Design the front end of a hollow 304L shaft that carries a wafer blade in vacuum. 12 a year.

Datum: the shaft's front face and its axis. The shaft is 19.05 square, run on edge, with a 14.5 H7 bore 13 deep; this end is welded on, and the weld is dressed flush where the rollers pass. The blade's clamp covers 20 to 52 ahead of the datum. Its seat, the floor of a keyway 10 wide and 2 deep, lies 2 above the axis. Two vented M4 screws at 26 and 40 come down through it and enter by 6. Clamp, blade and wafer weigh about 1 kg.

On its way out the shaft has to climb onto two rollers set in a V at 45°, which then touch its lower flats. It arrives about 1.2 low at 150 mm/s and must still be caught at 4 low, without jolting the wafer. The shaft's inside has to be rinsed and pumped through this end.

The climb shapes this piece. It is turned from 304L, to weld to the shaft, with a 14.48 spigot 12 long that centres it in the bore.

From the joint a 1.5° cone runs 40 forward and loses 1.05 in radius. On 45° rollers that is 1.48 of height, so a shaft 1.2 low meets this slim part and rises at under 6 mm/s. Ahead of it a 10° lead, 12 long, extends the catch to about 4.5 low. The tip is 12.7 across.

The blade's seat is milled flat, 2 above the axis, from 20 to the tip. A key 9.96 wide stands between two side cuts 2.3 deep, so the clamp bears on the flat and not beside it. Seat and key are cut after welding, with the shaft lying on its tracks, so weld distortion does not tilt the blade.

An 8 mm bore from the spigot meets a 5 mm cross hole 10 ahead of the joint, clear of the clamp, for rinsing and pumping.

The part in build123d (millimetres):

```python
"""Shaft nose. Carries the blade clamp; its slim cone lifts the drooping shaft onto the mouth rollers without jolting the wafer.

The origin is on the shaft's axis at its front face; ahead is -Z and up is +Y.
Only SHAFT_Y and CLAMP_Y are counted otherwise: rearward from the chamber's front face.
"""

import math
from build123d import *

PITCH = {2: 0.4, 3: 0.5, 4: 0.7, 5: 0.8, 6: 1, 8: 1.25}
CORE = {2: 1.6, 3: 2.5, 4: 3.3, 5: 4.2, 6: 5, 8: 6.8}
THREAD_PAST, CORE_PAST = 1.5, 3.5  # pitches that a blind thread and its core hole run past the screw
EDGE = 0.5
PILOT_PLAY = 0.02
DRILL_POINT = 140
SHAFT = 19.05  # across the tracks
SHAFT_Y = 564
PLUG_SEAT_D = 14.5
SPIGOT_D = PLUG_SEAT_D - PILOT_PLAY
SPIGOT_L = 12
FLUSH_BORE, FLUSH_HOLE = 8, 5  # the shaft's inside is rinsed and pumped through them
RAMP_L, RAMP_ANGLE, LEAD_L, LEAD_ANGLE = 40, 1.5, 12, 10
TIP_L = RAMP_L + LEAD_L
RAMP_D = SHAFT - 2 * RAMP_L * math.tan(math.radians(RAMP_ANGLE))
TIP_D = RAMP_D - 2 * LEAD_L * math.tan(math.radians(LEAD_ANGLE))
TIP_FLAT = 2  # seat of the blade clamp, over the axis; it and the key are milled from the tracks after welding
KEY_W, KEY_H, KEY_PLAY, KEY_RELIEF = 10, 2, 0.04, 0.3  # the nose is keyed into the clamp
KEY_FLANK_W = 8  # of the cuts beside the key, which run out behind the clamp
TIP_SCREWS, TIP_SCREW_GRIP = (26, 40), 6
TIP_FLUSH_AT = 10
CLAMP_L = 32
CLAMP_Y = 528
TIP_SHOULDER = CLAMP_Y + CLAMP_L / 2 - SHAFT_Y
ABOVE = (Align.CENTER, Align.CENTER, Align.MIN)
BELOW = (Align.CENTER, Align.CENTER, Align.MAX)


def seat(x, y, z, out):
    return Plane((x, y, z), z_dir=out).location


def row(pitch, count):
    return [pitch * (k - (count - 1) / 2) for k in range(count)]


def up(height):
    return Pos(0, 0, height)


KEY_FLANKS = row(KEY_W - KEY_PLAY + KEY_FLANK_W, 2)
TIP_SEATS = [seat(0, TIP_FLAT, -z, (0, 1, 0)) for z in TIP_SCREWS]
TIP_FLUSH = seat(0, SHAFT / 2, -TIP_FLUSH_AT, (0, 1, 0))


def drill(diameter, depth):
    Cylinder(diameter / 2, depth, align=BELOW, mode=Mode.SUBTRACT)


def tap(size, grip):
    """A blind tapped hole for a screw that enters by grip; the core hole runs on past the thread."""
    drill(size, grip + THREAD_PAST * PITCH[size])
    drill(CORE[size], grip + CORE_PAST * PITCH[size])


def profile(*points):
    """Half the section of a turned piece, as radius and height."""
    with BuildSketch(Plane.XZ) as half:
        Polygon(*points, align=None)
    return half.sketch


def flush_way(mouth, end):
    """A bore from the spigot's end, and the cross hole that opens it; both are given by their seats."""
    depth = abs(mouth.position.Z - end.position.Z)
    with Locations(end):
        drill(FLUSH_BORE, depth)
        with Locations(up(-depth)):
            Cone(0, FLUSH_BORE / 2, FLUSH_BORE / 2 / math.tan(math.radians(DRILL_POINT / 2)), align=BELOW, mode=Mode.SUBTRACT)
    with Locations(mouth):
        drill(FLUSH_HOLE, SHAFT)


with BuildPart() as nose:
    revolve(profile((0, 0), (0, -TIP_L), (TIP_D / 2, -TIP_L), (RAMP_D / 2, -RAMP_L), (SHAFT / 2, 0)), Axis.Z)
    Cylinder(SPIGOT_D / 2, SPIGOT_L, align=ABOVE)
    chamfer(nose.edges().group_by(Axis.Z)[-1], EDGE)
    with Locations((0, TIP_FLAT, TIP_SHOULDER)):
        Box(SHAFT, SHAFT, TIP_L, align=(Align.CENTER, Align.MIN, Align.MAX), mode=Mode.SUBTRACT)
    with BuildSketch(Plane.XZ.offset(KEY_H + KEY_RELIEF - TIP_FLAT)):
        for x in KEY_FLANKS:
            SlotCenterPoint((x, (TIP_SHOULDER - TIP_L) / 2), (x, TIP_SHOULDER), KEY_FLANK_W)
    extrude(amount=-SHAFT, mode=Mode.SUBTRACT)
    with Locations(*TIP_SEATS):
        tap(4, TIP_SCREW_GRIP)
    flush_way(TIP_FLUSH, up(SPIGOT_L))

result = nose.part
```
